Behind a toy quadcopter's nose sits a small camera that tilts by hand from level to 45° down, and this is the front of its case. With the tilt axis as datum and the lens looking toward −y, the rear cover meets it at y −1.2 mm on a rounded rectangle 17.4 x 9.5 mm with 1.4 mm corners, and enters it by 1.2 mm with a spigot 15.1 x 7.2 mm. The camera module has a lens 3.8 mm across reaching y −9.7, a barrel 5.4 mm across from y −8.8 to −6.2, and a 6.5 mm square body behind that to y −3.4. It is glued into the case, and a pin on the rear cover holds it forward. The case swings in a window 18.2 mm wide, and a stop 4.7 mm above the axis, between y −8.6 and −7.7, sets it level. Thumbs push its face with 10 N; 200,000 are made a year.

Everything in this piece lies along the lens axis, so it is a simple cup, drawn along that axis in a two-half mould and parted at its rim. ABS takes cement well, which suits a joint that is closed once and never opened.

The walls are 1.1 mm thick, and so is the face behind its framed recess of 0.4 mm. The recess keeps fingers off the lens a little. The lens looks out of a 4 mm hole. Behind it the barrel drops into a 5.5 mm seat, flanked by two jaws 1.8 mm long that keep the module pointing straight ahead. They don't stop it rolling about the lens axis: between bare walls its 6.5 mm body would have 7.2 mm of height, and could be glued in up to 6° askew, and the picture with it. So the cup's floor and roof each have a pad 6 mm wide and about 0.3 mm high, which makes the wall 1.4 mm thick there. The pads leave 6.6 mm between them at the body's front edge, and the body can roll by no more than 1°. They run from the face back to y −3.5 and open slightly toward the rear, so that the mould's core draws out, and their rear ends slope to let the body in.

The outside narrows by 0.7° toward the front for release. Its top is still 4.66 mm above the axis where it meets the stop, so the camera sits level within a few hundredths of a millimetre. Sloped edges frame the face.

The model, in CadQuery:

```python
"""Camera housing."""

import math
import cadquery as cq

RIB_DRAFT = 0.7
CAM_W = 17.4
CAM_H = 9.5
CAM_R = 1.4
CAM_FACE = -10.3
CAM_BEZEL = (1.4, 1.0)
CAM_SPLIT = -1.2
LENS_D = 4
BARREL_D = 5.4
CAM_WALL = 1.1
SENSOR_W = 6.5
SENSOR_Y = (-6.2, -3.4)


def tan(angle):
    return math.tan(math.radians(angle))


def camera_section(y, inset=0.0):
    section = (
        cq.Sketch()
        .rect(CAM_W - 2 * inset, CAM_H - 2 * inset)
        .vertices()
        .fillet(max(CAM_R - inset, 0.4))
        .reset()
    )
    return section.moved(cq.Location(cq.Vector(0, 0, -y)))


def camera_block(rows):
    """A rounded box through (y, inset) rows."""
    sections = [camera_section(y, inset) for y, inset in rows]
    return cq.Workplane("XZ").placeSketch(*sections).loft(ruled=True)


def peg(d, y0, y1):
    return cq.Workplane("XZ", origin=(0, y0, 0)).circle(d / 2).extrude(y0 - y1)


deep, wide = CAM_BEZEL
lean = (CAM_SPLIT - CAM_FACE - deep) * tan(RIB_DRAFT)
housing = (
    camera_block([(CAM_FACE, wide), (CAM_FACE + deep, lean), (CAM_SPLIT, 0)])
    .cut(camera_block([(CAM_FACE, wide + 0.5), (CAM_FACE + 0.4, wide + 0.6)]))
    .cut(camera_block([(CAM_FACE + 1.5, CAM_WALL + 0.4), (CAM_FACE + 1.9, CAM_WALL + lean), (CAM_SPLIT, CAM_WALL)]))
)

# Pads that keep the module's square body from rolling, with 0.05 of play above and below it and a lead-in at the rear
fit, (front, rear) = (CAM_H - SENSOR_W) / 2 - 0.05, SENSOR_Y
pads = (
    cq.Workplane("XY", origin=(-3, CAM_FACE + 1, -4))
    .box(6, rear - CAM_FACE - 1, 8, centered=False)
    .cut(camera_block([(CAM_FACE + 1.4, fit + 0.1), (front, fit), (rear - 0.4, fit - 0.03), (rear + 0.1, fit - 0.53)]))
)

# jaws that guide the lens barrel, with 0.05 of play all round
jaws = peg(BARREL_D + 2.4, CAM_FACE + 1, CAM_FACE + 3.3).intersect(
    cq.Workplane("XY", origin=(0, -10, 0)).box(10, 10, 4)
)

result = (
    housing.union(pads)
    .union(jaws)
    .cut(peg(LENS_D, CAM_FACE, CAM_FACE + 2))
    .cut(peg(BARREL_D + 0.1, CAM_FACE + 1.5, CAM_FACE + 4))
)
```
